- Job: carry the soft nose of a cat toy and pass its press to a switch.
- Datum: the snout's front face, on the axis; minus is into the body (mm).
- Snout wall: from −0.95 to −1.9, bored 4.2.
- Guide wall: from −3.8, 1.1 thick, bored 4.2. Both walls are split lengthwise, so this part is laid in from the side.
- Switch: button face at −6.1, with a 3 mm round rubber buffer, 1.5 thick, in front of it, fixed to this part.
- Nose: a 10 mm TPU ball centred at +3.7, moulded round this part's front end, with a 6.3 mm neck from 0 to +0.9.
- Travel: 0.9 inward, stopped at both ends.
- Load: 20 N in any direction, up to the ball's tip at +8.7.
- 100,000 a year.

The worst load is a sideways bite on the ball's tip. It acts 9.65 mm ahead of the snout wall's bore, so a 4 mm stem sees 193 N mm / 6.3 mm³ = 31 MPa. Polycarbonate yields at about 60, and it keeps its shape while TPU is moulded over it.

Since the walls are split, the part can have a fixed flange, 5.6 mm across and 1 mm thick, just behind the snout wall. A 20 N pull bears on 10.8 mm², or 1.9 MPa. The same flange meets the guide wall after 0.9 mm and ends the press.

The stem ends at −4.6, which leaves 1.5 mm for the buffer, and its end is chamfered. In front, a 5.6 mm head, 3.2 mm long, with a 2 mm cross hole gives the ball a shoulder and an anchor. The piece is moulded with its parting plane along the axis, so flange and head need no slides.

The part in build123d (millimetres):

```python
"""Nose plunger."""

import functools
import math
from build123d import *

SNOUT_X = -32.5
LEAD_IN, LEAD_ANGLE = 0.3, 30  # length of the chamfer on the stem's end, and its angle to the axis
SNOUT_WALL = 1.9
STEM_D = 4
STEM_END = -27.9
NOSE_FLANGE_D, NOSE_FLANGE_T = 5.6, 1
HEAD_D, HEAD_FROM, HEAD_L, HEAD_HOLE = 5.6, 2.2, 3.2, 2  # the ball is moulded round this head and through its hole
LEAD_FLARE = LEAD_IN * math.tan(math.radians(LEAD_ANGLE))


def turned(*corners):
    """A solid of revolution about z through corners (radius, z)."""
    with BuildPart() as solid:
        with BuildSketch(Plane.XZ):
            with BuildLine():
                Polyline(*corners, close=True)
            make_face()
        revolve(axis=Axis.Z)
    return solid.part


@functools.cache
def make_nose_plunger():
    """Along z, ahead of the snout's face."""
    end, stem, head, front = SNOUT_X - STEM_END, STEM_D / 2, HEAD_D / 2, HEAD_FROM + HEAD_L
    with BuildPart() as plunger:
        add(turned((0, end), (stem - LEAD_FLARE, end), (stem, end + LEAD_IN), (stem, HEAD_FROM), (head, HEAD_FROM), (head, front - 1), (head - 1, front), (0, front)))
        with BuildSketch(Plane.XY.offset(-SNOUT_WALL)):
            Circle(NOSE_FLANGE_D / 2)
        extrude(amount=-NOSE_FLANGE_T)
        with Locations((0, 0, HEAD_FROM + HEAD_L / 2)):
            Cylinder(HEAD_HOLE / 2, HEAD_D + 1, rotation=(90, 0, 0), mode=Mode.SUBTRACT)
    return plunger.part


result = make_nose_plunger()
```
